On a four-wheeled outdoor robot, each suspension damper hangs from a screw that sticks out of the steel frame. This part anchors that screw.

Distances run from the front face of a square frame tube:
- A 6 mm steel plate lies against that face; its opening is cut to suit the part.
- The damper's eye is 16 mm wide and spans 18 to 34 mm.
- The screw is a shoulder screw: shoulder 10 mm across and 20 mm long, then an M8 end 13 mm long. The eye needs about 0.5 mm of play on each side.
- The tube has a 9 mm hole behind the screw.
- The damper pushes square to the screw with up to 670 N.
- The frame is powder coated; rain and road dirt reach this place.
- 320 are needed a year.

The load acts at the middle of the eye, 26 mm from the tube, so the screw is a short cantilever. If the M8 thread took the bending, its root would be the weak section. I let the shoulder sink 3 mm into a 10 mm counterbore, so that the full 10 mm shank bends instead. At 8.5 mm from the boss's face, 670 N gives 5.7 N m, or 58 MPa in the shank.

The boss is 17.5 mm long, which leaves 0.5 mm to the eye. Below the counterbore 14.5 mm remain for the 13 mm screw end. The M8 hole goes right through, so the tap can run out into the hole in the tube.

It is S235 round bar, 18 mm across, because it is welded into a steel frame. It is drilled, counterbored and parted off on the lathe, and tapped only after welding, so that heat and spatter can't spoil the thread.

The part in CadQuery (millimetres):

```python
"""Damper boss."""

import cadquery as cq

PIVOT_D = 10
BOSS_D = 18
BOSS_L = 17.5
BOSS_SEAT = 3


def make_damper_boss():
    """The shoulder of the damper's screw sits in it, so that the thread takes no bending."""
    return (
        cq.Workplane("XY")
        .circle(BOSS_D / 2)
        .extrude(BOSS_L)
        .faces(">Z")
        .workplane()
        .cboreHole(8, PIVOT_D, BOSS_SEAT)
    )


result = make_damper_boss()
```
